Stroke sensor for the side of a desk planter: a soft electrode that people touch with their fingers. One goes on each side, so 100,000 are needed a year.

- It lies in a recess 5.2 mm high and 75.3 mm long, with 1.1 mm corner radii.
- The floor of the recess is a plastic lip. From the front end it runs straight for 17.3 mm, bends inward through 69.5° at a radius of 44.6 mm, and ends with 3.7 mm straight.
- The housing's skin stands 1.22 mm outside the lip. The sensor should lie just below it, so that its edge does not catch.
- A flat metal contact, 4 mm wide and 0.15 mm thick, lies on the lip about 23 mm from the front end. The sensor's touched face must be joined to it electrically, with no wire.
- Skin, sweat and light rubbing.

The touched face must conduct, feel soft and follow a bend. Nickel-plated cloth does all three. It is backed with conductive foam tape whose adhesive also conducts, so pressing the strip on joins cloth and contact without solder.

The strip is 1 mm thick, which leaves it about 0.2 mm below the skin. Over the contact the foam gives, and the strip still stays below the surface.

It is 5 mm high and 75.1 mm long on its glued side, 0.1 mm clear of the recess all round. The corners have a 1 mm radius to match the recess and to keep the cloth from lifting at a point.

A rule die cuts it flat from stock, a cheap tool for soft sheet. The strip takes the lip's curve as it is stuck on, and its shape is the same top and bottom, so one cut serves both sides of the planter.

The model, in CadQuery:

```python
"""Touch strip. Nickel-plated cloth on conductive foam tape, which joins it to the contact behind. Its outer face starts in z = 0 and curls up round the lip."""

import math

import cadquery as cq

STRIP_H = 5
STRIP_T = 1
STRIP_R = 1
STRIP_LEAD, STRIP_CURVE_R, STRIP_CURVE, STRIP_TAIL = 17.3, 44.6, 69.5, 3.7


def curve_point(depth, angle, tail=0):
    """Point at a depth in the strip, after a turn of angle degrees and a straight tail."""
    a = math.radians(angle)
    r = STRIP_CURVE_R + STRIP_T - depth
    return (
        STRIP_LEAD + r * math.sin(a) + tail * math.cos(a),
        STRIP_CURVE_R + STRIP_T - r * math.cos(a) + tail * math.sin(a),
    )


# It is cut flat, and takes this curve as it is stuck on
strip = (
    cq.Workplane("XZ")
    .moveTo(0, 0)
    .lineTo(STRIP_LEAD, 0)
    .threePointArc(curve_point(0, STRIP_CURVE / 2), curve_point(0, STRIP_CURVE))
    .lineTo(*curve_point(0, STRIP_CURVE, STRIP_TAIL))
    .lineTo(*curve_point(STRIP_T, STRIP_CURVE, STRIP_TAIL))
    .lineTo(*curve_point(STRIP_T, STRIP_CURVE))
    .threePointArc(curve_point(STRIP_T, STRIP_CURVE / 2), (STRIP_LEAD, STRIP_T))
    .lineTo(0, STRIP_T)
    .close()
    .extrude(STRIP_H / 2, both=True)
    # The corners at both ends are the only edges as short as the strip is thick
    .edges()
    .filter(lambda e: abs(e.Length() - STRIP_T) < 0.01)
    .fillet(STRIP_R)
)

result = strip
```
